- Closes the top of a sheet-metal cover over a mower's petrol tank, and comes off for work on the tank.
- The cover is 464 mm wide and 345 mm deep outside, before paint. The lid is painted too. Datum: the middle of its top.
- Threads for M5 screws lie in its walls, 15.8 mm below its top edge: two in front, at ±205 mm, and three behind, at 0 and ±205 mm.
- The tank is filled through the lid. The filler's middle is 167 mm to the right, seen from behind, and 101.5 mm to the rear. A rubber plug for a 100 mm hole closes the opening.
- A rubber spill cup, 106 mm inside, reaches up to the lid around the filler.
- Rain must run off outside the cover. The only load is a hand on the plug.
- One per machine, 300 a year.

A shallow tray turned upside down sheds rain past the joint and needs no seal. It is DC01, 1.2 mm thick, cut by laser with four lips folded down. The lips are 28 mm deep and also stiffen a sheet that would otherwise drum.

Inside, the lid is 0.5 mm clear of the cover all round. The screws pull through the front and rear lips, which speaks for a smaller gap there, but 0.2 mm would be too small: four coats of paint, about 0.07 mm each, would take 0.28 mm of the 0.4 mm that front and rear had together, and the 0.12 mm left is less than folding holds over 345 mm, so some lids wouldn't go on. Of the 1 mm that they have together now, paint leaves 0.72 mm, which is enough if lid and cover are each folded to within 0.3 mm. The lid is 348.4 mm deep outside. The screws' 5.5 mm holes sit 18 mm below the top face, which leaves 7 mm of lip under them and puts the lid 1 mm clear of the cover's edge.

The lips stop short of the corners, so that all four fold without tearing or touching. The filler hole is 100 mm and lies wholly inside the spill cup, so spilt petrol runs into the cup.

CAD program (OpenSCAD, mm):

```openscad
// Cover lid. Its top face lies on z = 0.

$fn = 96;

SIDES = [-1, 1];
CLEAR = 5.5;  // M5 clearance hole, ISO 273 medium
SHEET = 1.2;
COVER_X = 232;
COVER_Y = [-61, 284];
COVER_TOP = 607;
COVER_LIP = 28;
COVER_SCREWS = [[-205, 205], [-205, 0, 205]];
COVER_SCREW_Z = 589;
FILLER = [-167, 213];
FILLER_CAP = 100;  // diameter of the filler hole
COVER_MIDDLE = (COVER_Y[0] + COVER_Y[1]) / 2;
COVER_D = COVER_Y[1] - COVER_Y[0];
BEND = 1;  // inside bend radius

half = COVER_X + SHEET + 0.5;
deep = COVER_D / 2 + SHEET + 0.5;
relief = 2 * SHEET + 0.5;

// A block hanging from y = 0, with its two upper corners rounded.
module round_top(half_width, height, r) {
    hull() {
        for (s = SIDES)
            translate([s * (half_width - r), -r])
                circle(r);
        translate([-half_width, -height])
            square([2 * half_width, height - r]);
    }
}

// The section of a folded sheet of thickness t, with a lip down each side.
module bent(half_width, lip, t, r) {
    difference() {
        round_top(half_width, lip, r + t);
        translate([0, -t])
            round_top(half_width - t, lip, r);
    }
}

module lid() {
    difference() {
        union() {
            rotate([90, 0, 0])
                linear_extrude(height = 2 * (deep - relief), center = true)
                    bent(half, COVER_LIP, SHEET, BEND);
            rotate([90, 0, 90])
                linear_extrude(height = 2 * (half - relief), center = true)
                    bent(deep, COVER_LIP, SHEET, BEND);
        }

        translate([FILLER[0], FILLER[1] - COVER_MIDDLE, 0])
            cylinder(d = FILLER_CAP, h = 4 * SHEET, center = true);

        for (i = [0, 1], x = COVER_SCREWS[i])
            translate([x, SIDES[i] * deep, COVER_SCREW_Z - COVER_TOP])
                rotate([90, 0, 0])
                    cylinder(d = CLEAR, h = 4 * SHEET, center = true);
    }
}

lid();
```
